- In an air cylinder, this part rides on the rod in front of the piston and closes a lip seal near the end of the stroke, so that trapped air slows the load.
- Datum: the piston's front face. At the end of the stroke the seal's lip, for a 16 mm shaft, is 4.6 mm from it. The seal must be closed over at least the last 20 mm.
- Room then: a cavity 18 mm wide, its floor 28.6 mm away.
- Rod: 11.97 mm, with a shoulder 3 mm from the piston that steps down to 8.96 mm. The shoulder's flat ends at 11.37 mm diameter.
- The part is clamped between shoulder and piston with 5,000 N. An O-ring's recess, 12 mm across at its mouth, lies in the piston's face.
- A rubber ring, bore 14 mm and 1.5 mm thick, must stay against the piston.
- 2,000 a year.

The clamp force sets the material. After a 0.15 mm edge break in the flange's 9.2 mm hole, the rod's shoulder bears on a ring of 30.7 mm²: 5,000 / 30.7 = 163 MPa. An overtightened bolt could bring 6061 close to yield, so I choose 7075-T6, turned and anodised.

The outside is 16 mm for the seal and 27.5 mm long, which stops 1.1 mm short of the cavity's floor. Its last 2 mm taper at 20° to open the lip gently. Full diameter ends at 25.5 mm, so the seal is closed for 20.9 mm.

Next to the piston a 14 mm neck, 1.5 mm wide, holds the rubber ring behind a 1 mm step. The 3 mm flange reaches past this neck and bridges the piston's recess; the 12.1 mm bore beyond it slips over the rod. Sealing diameter and bore are cut in one chucking, so they run true to each other.

The model, in FreeCAD:

```python
"""Cushion sleeve."""

from math import radians, tan

import FreeCAD as App
import Part
from FreeCAD import Vector

SMALL_EDGE = 0.3
LEAD_ANGLE = 20  # of the nose's taper, from the axis
LEAD_SLOPE = tan(radians(LEAD_ANGLE))
CUSHION_D, CUSHION_LENGTH, CUSHION_LEAD = 16, 27.5, 2
SLEEVE_BORE, SLEEVE_FLANGE, FLANGE_HOLE_D, FLANGE_EDGE = 12.1, 3, 9.2, 0.15
BUMPER_BORE = 14
BUMPER_THICKNESS = 1.5


def half_section(*points):
    """Face for a revolve, from (diameter, height) points."""
    corners = [Vector(d / 2, 0, h) for d, h in points]
    return Part.Face(Part.makePolygon(corners + corners[:1]))


def cushion_section():
    """Outside of the sleeve: the rubber ring's neck from z = 0, the piston's face, then the sealing diameter and a tapered nose."""
    return half_section(
        (0, 0), (BUMPER_BORE, 0), (BUMPER_BORE, BUMPER_THICKNESS), (CUSHION_D, BUMPER_THICKNESS), (CUSHION_D, CUSHION_LENGTH - CUSHION_LEAD),
        (CUSHION_D - 2 * CUSHION_LEAD * LEAD_SLOPE, CUSHION_LENGTH), (0, CUSHION_LENGTH))


sleeve = cushion_section().revolve(Vector(0, 0, 0), Vector(0, 0, 1), 360)

# The flange's hole clears the radius at the rod's shoulder
bore = half_section(
    (0, 0), (FLANGE_HOLE_D, 0), (FLANGE_HOLE_D, SLEEVE_FLANGE - FLANGE_EDGE), (FLANGE_HOLE_D + 2 * FLANGE_EDGE, SLEEVE_FLANGE),
    (SLEEVE_BORE, SLEEVE_FLANGE), (SLEEVE_BORE, CUSHION_LENGTH - SMALL_EDGE), (SLEEVE_BORE + 2 * SMALL_EDGE, CUSHION_LENGTH),
    (0, CUSHION_LENGTH)).revolve(Vector(0, 0, 0), Vector(0, 0, 1), 360)

result = sleeve.cut(bore)
Part.show(result)
```
